An oil diffusion pump has a loose stack of aluminium jets standing on its boiler floor. A rod up the middle holds the stack down through a coupling and a spring.

Heights are from the boiler floor.
- Bottom: an M10 hole in the floor, threaded 16 deep.
- Top: the coupling has an M10 thread 16 deep. Its lower face must stop at 936, because this sets the spring's length.
- The rod goes in first, from above, and is tightened from its top end.
- It stands in a vapour tube of 86 bore and may block no more than 5% of it.
- From cold to work it warms by 205 K. The stack, 960 tall, grows by 23 x 10⁻⁶ per K and may outgrow the rod by 1.5 mm at most.
- The spring pulls with about 45 N. Air let into the foreline can throw the stack upward with an unmeasured force, so state the pull at which the rod yields.
- Surroundings: vacuum and silicone oil vapour.
- 150 a year.

Growth decides the material. With 304 the stack outgrows the rod by (23 - 17) x 10⁻⁶ x 960 x 205 = 1.2 mm, inside the 1.5 allowed. Mild steel, at 12 x 10⁻⁶, would give 2.2. Stainless also needs no coating in hot oil and vacuum.

I saw the rod from 13 mm hexagon bar and turn only its ends. The hexagon gives a spanner its grip at the top, and its area of 146 mm² blocks 2.5% of the vapour tube.

The hexagon is exactly 936 long, and each end steps down to an M10 spigot 13 long. The lower shoulder seats on the floor and the upper one stops the coupling, so the spring's length comes from fixed lengths and not from the fitter's feel. Each 16 mm thread leaves 3 mm beyond the spigot, so the shoulders meet first. A 3 mm relief behind each thread lets them seat flat.

The relief, 7.7 across, is the weakest section. It yields at about 46.6 mm² x 205 MPa = 9.5 kN when cold. At work 304 yields at about 140 MPa, which leaves 6.5 kN.

CAD program (build123d, mm):

```python
"""Tie rod. Tightened from its top. One shoulder seats on the floor, and the other sets the coupling, and so the spring's length."""

from build123d import *

DOWN = (Align.CENTER, Align.CENTER, Align.MAX)
PITCH = {3: 0.5, 4: 0.7, 5: 0.8, 6: 1, 10: 1.5}
PLATE_Z = 86
PLATE_T = 34
FLOOR_Z = PLATE_Z + PLATE_T
JET_T = 2
JETS = [(187, 448), (157, 640), (121, 830), (47, 1068)]  # radius and height of each chimney's lip
SPACER_H = 10
JET_GAP = SPACER_H + JET_T
ROD_AF = 13
ROD_IN = 13
ROD_NECK = 7.7
COUPLING_L = 25
CAP_Z = JETS[-1][1] + JET_GAP
ROD_L = CAP_Z + JET_T / 2 - COUPLING_L - FLOOR_Z
RELIEF_L = 3


def hexagon(across_flats):
    RegularPolygon(across_flats / 2, 6, major_radius=False)


def spigot(d, neck, length):
    """A threaded end with its relief, down from z = 0."""
    with BuildPart() as end:
        Cylinder(neck / 2, RELIEF_L, align=DOWN)
        with Locations((0, 0, -RELIEF_L)):
            Cylinder(d / 2, length - RELIEF_L, align=DOWN)
        chamfer(end.edges().sort_by(Axis.Z)[0], PITCH[d] / 2)
    return end.part


with BuildPart() as rod:
    with BuildSketch():
        hexagon(ROD_AF)
    extrude(amount=ROD_L)
    with Locations(Plane.XY, -Plane.XY.offset(ROD_L)):
        add(spigot(10, ROD_NECK, ROD_IN))

result = rod.part
```
